The toy tank's gun housing stands on the hull's deck at z = 45 and runs from a wall at x = -15 to the muzzle's frame at x = 43.6 (x forward from the wheels' centre, z from the floor). Rings in the deck take 4.4 mm feet at x = -10 and 18.5, y = ±11.8, with screws from below; the shoulders leave ±22 mm of width at the rear and ±18.6 at the front. A light board's upper face lies at z = 49.3, with screws at x = 5.5 and 17.5, and its lamps shine through two side windows. A 3 mm infrared diode with a 3.8 mm flange lies at z = 59.2, x = 30.2 to 35.4, and shoots forward. The muzzle's skirt fills the space below z = 47.4 ahead of x = 31; its two screw bosses end at x = 35.8, at y = ±6, z = 52.4. Its tongue, 14.4 mm wide, lies flush in the middle of the housing's roof from x = 38.2 to the frame, and needs a notch there. The canopy is screwed on at (-4, 0), z = 60.4. It must survive a 1 m fall of the 280 g tank; 100,000 a year.

Black ABS keeps the lamps' light inside except at the windows and the front. The shell is 1.2 mm thick and open below, so one core forms the whole inside and no slides are needed.

The diode lies in an arch 4.1 mm wide that is open below and at the front. The core can form it, and the diode enters with its board from below. The hood runs to x = 38, so the diode's tip sits 2.6 mm back, out of the way of knocks.

Four 4.4 mm feet stand in the deck's rings. Two more bosses come down to the light board. A spine on the roof rises to z = 60.4 and carries a ring that centres the canopy's boss.

For the muzzle, two legs hang from the roof with slots open at the bottom, again so that the core can form them. Ahead of x = 30.5 the lower rim rises to z = 47.5 and clears the skirt.

CAD program (CadQuery, mm):

```python
"""Barrel."""

import math
import cadquery as cq

THIN = 1.2
DRAFT, SLIGHT = 1, 0.7              # degrees of draft on walls, and on ribs, bosses and in bores
GAP = 0.15                          # between neighbouring shells
PLAY = 0.2                          # of running fits
PILOT, PILOT_DEPTH, CLEAR = 1.6, 5.6, 2.3   # for 2 x 6 tapping screws: pilot hole, its depth, clearance hole
BOSS = 4.4
LEAD_IN = 0.4                       # chamfer of bores, seats and spigots
RING_T, RING_H = 1, 1.2             # the ring in which a boss seats with PLAY
DECK_Z = 45
NOSE_POCKET_X = 30.5
TOWER_Z = 60.4
TOWER_FRONT = -15
HEXAGON = [(8.7, 31), (17.9, 47.3), (8, 57.3)]      # y, z of the corners
BARREL_FRONT, BARREL_RIM_Z = 43.5, 47.5
MUZZLE_TONGUE = (38.2, 7.2)
COLLAR = (3, 0.9)                   # long and high, at the barrel's root
SIGHT_Z, SIGHT_BORE = 59.2, 4.1
SIGHT_TUBE = (20, 32.5, 5.3, 2.2, 62.3)             # from x, to x, half width below and above, top
SIGHT_HOOD = (31.8, 38, 5.9, 2.9, 63.5)
SPINE = [(TOWER_FRONT, 11.4), (9, 8.4)]             # x, half width
WINDOW = [(21.6, 14.3), (26.8, 10.9), (40.2, 10.9), (40.2, 14.3)]   # x, y
BARREL_SCREWS = [(x, y) for x in (-10, 18.5) for y in (-11.8, 11.8)]
MUZZLE_SCREW, MUZZLE_LEG_X = (6, 52.4), 35.8        # y, z; x of the legs that they pass
CANOPY_SCREWS = [(-4, 0), (-20.5, -8.6), (-20.5, 8.6)]
BOARD_T = 1
LIGHT_BOARD = (2, 33, 8.8, 48.3)
LIGHT_SCREWS = [(5.5, 0), (17.5, 0)]


def slope(degrees):
    return math.tan(math.radians(degrees))


def both_sides(half):
    """A symmetric outline from its half; the first number of each corner changes sign."""
    return [*half, *[(-a, b) for a, b in reversed(half)]]


def both_flanks(half):
    """The same for an outline in plan, where the second number changes sign."""
    return [*half, *[(a, -b) for a, b in reversed(half)]]


def rectangle(x0, x1, y0, y1):
    return [(x0, y0), (x1, y0), (x1, y1), (x0, y1)]


def inset(corners, by):
    """The outline with every side moved inward."""
    points = [cq.Vector(*c) for c in corners]
    way = math.copysign(1, sum(a.cross(b).z for a, b in zip(points, points[1:] + points[:1])))
    normals = [cq.Vector(0, 0, way).cross(b - a).normalized() for a, b in zip(points, points[1:] + points[:1])]
    moved = [p + (m + n) * (by / (1 + m.dot(n))) for p, m, n in zip(points, normals[-1:] + normals[:-1], normals)]
    return [(p.x, p.y) for p in moved]


def outline(corners, radius=0):
    """A closed outline, with all corners rounded if a radius is given."""
    sketch = cq.Sketch().polygon([*corners, corners[0]])
    return sketch.vertices().fillet(radius) if radius else sketch


def prism(corners, start, end, draft=DRAFT, radius=0):
    """An outline in plan, drawn from start to end along z; it narrows on the way by the draft."""
    lean = abs(end - start) * slope(draft)
    near = outline(corners, radius)
    far = outline(inset(corners, lean), radius and max(radius - lean, 0.2))
    return (
        cq.Workplane("XY", origin=(0, 0, start))
        .placeSketch(near, far.moved(cq.Location(cq.Vector(0, 0, end - start))))
        .loft(ruled=True)
    )


def bar(corners, x0, x1):
    """An outline in (y, z), drawn forward from x0 to x1."""
    return cq.Workplane("YZ", origin=(x0, 0, 0)).polyline(corners).close().extrude(x1 - x0)


def post(at, start, end, d, draft=SLIGHT):
    """A round post or core pin, d across at its end and wider toward its start by the draft."""
    length = abs(end - start)
    cone = cq.Solid.makeCone(
        d / 2 + length * slope(draft), d / 2, length, cq.Vector(*at, start), cq.Vector(0, 0, end - start)
    )
    return cq.Workplane(obj=cone)


def seat_ring(at, z, d):
    """A ring on the face at z, which leads a boss of that diameter in and centres it."""
    r, lean = (d + PLAY) / 2, RING_H * slope(DRAFT)
    profile = [
        (r, -0.3),
        (r + RING_T + lean, -0.3),
        (r + RING_T, RING_H),
        (r + lean + LEAD_IN, RING_H),
        (r + lean, RING_H - LEAD_IN),
    ]
    return cq.Workplane("XZ", origin=(*at, z)).polyline(profile).close().revolve(360, (0, 0, 0), (0, 1, 0))


def box(x0, x1, y0, y1, z0, z1):
    return cq.Workplane("XY", origin=(x0, y0, z0)).box(x1 - x0, y1 - y0, z1 - z0, centered=False)


def mirrored(shape):
    return shape.mirror("XZ", union=True)


def leaning_ends(x0, x1, z, degrees):
    """A block across the tank, from x0 to x1 at height z, whose ends lean toward each other by so many degrees."""
    low, high = [(h, (h - z) * slope(degrees)) for h in (40, 70)]
    side = [(x0 + low[1], low[0]), (x1 - low[1], low[0]), (x1 - high[1], high[0]), (x0 + high[1], high[0])]
    return cq.Workplane("XZ").polyline(side).close().extrude(40, both=True)


def sight(size):
    x0, x1, below, above, top = size
    section = both_sides([(below, HEXAGON[2][1] - 2), (above, top)])
    body = bar(section, x0 - 1, x1 + 1).edges("|X and >Z").fillet(1.6)
    return body.intersect(leaning_ends(x0, x1, top, DRAFT))


def barrel_skin(wall=0):
    """The barrel's roof with its spine; it stands on the deck."""
    (_, _), (y1, z1), (y2, z2) = HEXAGON
    section = inset(both_sides([(y1 - 0.5, DECK_Z - wall * 2), (y1 - 0.6, z1 + 0.6), (y2, z2)]), wall)
    roof = (
        bar(section, TOWER_FRONT - 2, BARREL_FRONT + 2)
        .edges("|X").edges(">>Z[-2]").fillet(3 - wall)
        .edges("|X and >Z").fillet(2.5 - wall)
    )
    spine = inset(both_flanks([(SPINE[0][0] - 3, SPINE[0][1]), SPINE[1]]), wall)
    return roof.union(prism(spine, 52 - wall * 2, TOWER_Z - wall))


def sight_channel():
    """The arch in which the emitter lies, open below and at the front."""
    r = SIGHT_BORE / 2
    section = both_sides([(r + 0.15, 53), (r, SIGHT_Z + r)])
    return bar(section, SIGHT_TUBE[0] + 1.5, SIGHT_HOOD[1] + 2).edges("|X and >Z").fillet(r - 0.05)


def barrel_step():
    """Over the nose pocket the barrel's rim rises, and the muzzle's skirt lies under it."""
    side = [(NOSE_POCKET_X - 0.4, 40), (NOSE_POCKET_X, BARREL_RIM_Z), (60, BARREL_RIM_Z), (60, 40)]
    return cq.Workplane("XZ").polyline(side).close().extrude(40, both=True)


def barrel_collar():
    """The raised band where the barrel leaves the rear housing."""
    (y1, z1), (y2, z2), (long, high) = *HEXAGON[1:], COLLAR
    section = [(y1 - 0.5 + high, DECK_Z), (y1 - 0.6 + high, z1 + 1), (y2 + high * 0.6, z2 + high * 0.8)]
    band = (
        bar(both_sides(section), TOWER_FRONT - 1, TOWER_FRONT + long + 1)
        .edges("|X").edges(">>Z[-2]").fillet(3)
    )
    return band.intersect(leaning_ends(TOWER_FRONT - 2, TOWER_FRONT + long, DECK_Z, DRAFT))


def tongue_notch():
    x, half = MUZZLE_TONGUE
    return box(x - 0.05, 50, -half - GAP, half + GAP, 54, 60)


def make_barrel():
    inside = barrel_skin(THIN / 2)
    y, z = MUZZLE_SCREW
    hood = sight(SIGHT_HOOD).faces("<X or >X").edges("not <Z").chamfer(0.6)
    barrel = (
        barrel_skin()
        .union(barrel_collar())
        .intersect(leaning_ends(TOWER_FRONT + GAP, BARREL_FRONT, DECK_Z, SLIGHT))
        .union(sight(SIGHT_TUBE))
        .union(hood)
        .cut(barrel_skin(THIN))
        .cut(sight_channel())
        .cut(barrel_step())
        .cut(tongue_notch())
        .cut(mirrored(prism(WINDOW, 48, 58, 0, 0.6)))
    )

    for at in BARREL_SCREWS:
        barrel = barrel.union(post(at, 60, DECK_Z, BOSS).intersect(inside))
    for at in BARREL_SCREWS:
        barrel = barrel.cut(post(at, DECK_Z, DECK_Z + PILOT_DEPTH - 0.4, PILOT - 0.1))

    seat = LIGHT_BOARD[3] + BOARD_T
    for at, deep in zip(LIGHT_SCREWS, (9, 6.6)):
        barrel = barrel.union(post(at, 60, seat, BOSS - 0.2).intersect(inside))
        barrel = barrel.cut(post(at, seat, seat + deep, PILOT - 0.15))

    barrel = barrel.union(seat_ring(CANOPY_SCREWS[0], TOWER_Z, BOSS - 0.2))
    barrel = barrel.cut(cq.Workplane("XY", origin=(*CANOPY_SCREWS[0], 55)).circle(CLEAR / 2).extrude(7))

    # two slotted legs, to which the muzzle is screwed
    leg = prism(rectangle(MUZZLE_LEG_X - 1.33, MUZZLE_LEG_X + 0.03, y - 3, y + 3), 57, z - 2.2, SLIGHT)
    slot = (
        box(MUZZLE_LEG_X - 2, MUZZLE_LEG_X + 1, y - CLEAR / 2, y + CLEAR / 2, z - 4, z + CLEAR / 2)
        .edges("|X and >Z").fillet(1.1)
    )
    return barrel.union(mirrored(leg.intersect(inside))).cut(mirrored(slot))


result = make_barrel()
```
